This cover closes the front of a small rover's chassis and carries its bumper.

Datum: front edge of the deck, mid-width, level with the chassis underside; y forward, z up (mm).
- It rests on flanges 21 wide along both sides of a chassis 192 wide. Their outer faces run level at z 95 to y 22.1, slope down to y 71.7, z 48.7, then drop upright to z 17.
- M4 threads in the flanges at x ±84: y 8.5 on the level, the middle of the slope, and z 39 on the upright. The flanges are bent, so the threads scatter by some tenths.
- The deck beside it has its top at z 97.3.
- Two bumper posts, 7.9 in diameter, stand on the upright at x ±63, z 23, held by M3 screws from inside. One post can push with 163 N.
- Dry use, visible, often handled.
- 100 a year.

The flanges give the shape: a flat, a slope of 43 degrees and an upright. Two bends in one laser-cut sheet follow it, with an inside radius of one thickness.

The post's push settles the thickness. It acts 12 mm inside the flange's edge, so the sheet sees 163 x 12 = 1,960 N mm. Spread over a strip about 24 mm wide, that makes 94 MPa in 2.28 mm sheet. In 1.5 mm it would be near 220 MPa, above the yield of 5052-H32. The chosen sheet also brings the top level with the deck.

Six 5 mm holes take the M4 screws and leave 0.5 mm all round for the scatter of the bends. The post screws pass 3.4 mm holes. The cover starts 0.5 mm ahead of the deck and ends 2.5 mm above the chassis underside. It is tumbled to take off the edges, then painted yellow.

The model, in FreeCAD:

```python
"""Nose. The origin lies mid-width, level with the chassis underside and 106 behind the deck's front edge; forward is -y."""

import math
import FreeCAD as App
import Part
from FreeCAD import Vector

PLATE_T = 2.28
CLEAR = {2.5: 2.9, 3: 3.4, 4: 4.5, 5: 5.8}  # clearance holes
SIDES = (1, -1)
UP = Vector(0, 0, 1)
FORWARD = Vector(0, -1, 0)
ACROSS = Vector(1, 0, 0)
BODY_W = 192
BODY_L = 360
BELLY_Z = 55
TUB_H = 95
DECK_L, SEAM, COVER_HOLE = 212, 0.5, 5  # the holes take up the scatter of the bends
NOSE_RUN, NOSE_ANGLE, NOSE_FOOT = 51, 43, 2.5
EDGE_SCREW_X = 84
COVER_SCREW_Y = 114.5
COVER_SCREW_Z = 39
HALF_W = BODY_W / 2
COVER_TOP = TUB_H + PLATE_T
COVER_KNEE = COVER_TOP - NOSE_RUN * math.tan(math.radians(NOSE_ANGLE))
COVER_LINE = [(-DECK_L / 2 - SEAM, COVER_TOP), (NOSE_RUN - BODY_L / 2, COVER_TOP), (-BODY_L / 2, COVER_KNEE), (-BODY_L / 2, NOSE_FOOT)]
BAR_Z = 78
POST_X = 63


def inset(points, depth):
    """The polyline that runs depth to the left of points, seen from +x."""
    lefts = [ACROSS.cross(b - a).normalize() for a, b in zip(points, points[1:])]
    return [p + (a + b) * (depth / (1 + a.dot(b))) for p, a, b in zip(points, lefts[:1] + lefts, lefts + lefts[-1:])]


def folded(line, thickness, x):
    """Section, at x, of a sheet that lies to the left of line."""
    points = [Vector(x, y, z) for y, z in line]
    outs = [(b - a).cross(ACROSS).normalize() for a, b in zip(points, points[1:])]
    depths = [0, *(2 * thickness if a.cross(b).x > 0 else -thickness for a, b in zip(outs, outs[1:])), 0]
    centres = [inset(points, depth)[k] for k, depth in enumerate(depths)]
    sides = []
    for face in (0, thickness):
        radii = [depth - face for depth in depths]
        side = []
        for k, out in enumerate(outs):
            if k:
                side.append(centres[k] + (outs[k - 1] + out).normalize() * radii[k])  # middle of the bend
            side += [centres[k] + out * radii[k], centres[k + 1] + out * radii[k + 1]]
        sides.append(side)
    outer, inner = sides[0], sides[1][::-1]
    edges = []
    for side, other in ((outer, inner), (inner, outer)):
        for k in range(0, len(side), 3):
            if k:
                edges.append(Part.Arc(side[k - 2], side[k - 1], side[k]).toShape())
            edges.append(Part.LineSegment(side[k], side[k + 1]).toShape())
        edges.append(Part.LineSegment(side[-1], other[0]).toShape())
    return Part.Face(Part.Wire(edges))


def drills(places, diameter):
    """Cylinders that pass through the sheet at each place, a point on its outside and the axis there."""
    return [Part.makeCylinder(diameter / 2, 4 * PLATE_T, point - axis * (2 * PLATE_T), axis) for point, axis in places]


SLOPE = App.Rotation(ACROSS, NOSE_ANGLE).multVec(UP)
FACETS = [
    (-COVER_SCREW_Y, COVER_TOP, UP),
    ((NOSE_RUN - BODY_L) / 2, (COVER_TOP + COVER_KNEE) / 2, SLOPE),
    (-BODY_L / 2, COVER_SCREW_Z, FORWARD),
]
COVER_HOLES = [(Vector(side * EDGE_SCREW_X, y, z), axis) for y, z, axis in FACETS for side in SIDES]
POST_HOLES = [(Vector(side * POST_X, -BODY_L / 2, BAR_Z - BELLY_Z), FORWARD) for side in SIDES]

nose = folded(COVER_LINE, PLATE_T, -HALF_W).extrude(Vector(BODY_W, 0, 0))
nose = nose.cut(drills(COVER_HOLES, COVER_HOLE) + drills(POST_HOLES, CLEAR[3]))

result = nose
Part.show(result)
```
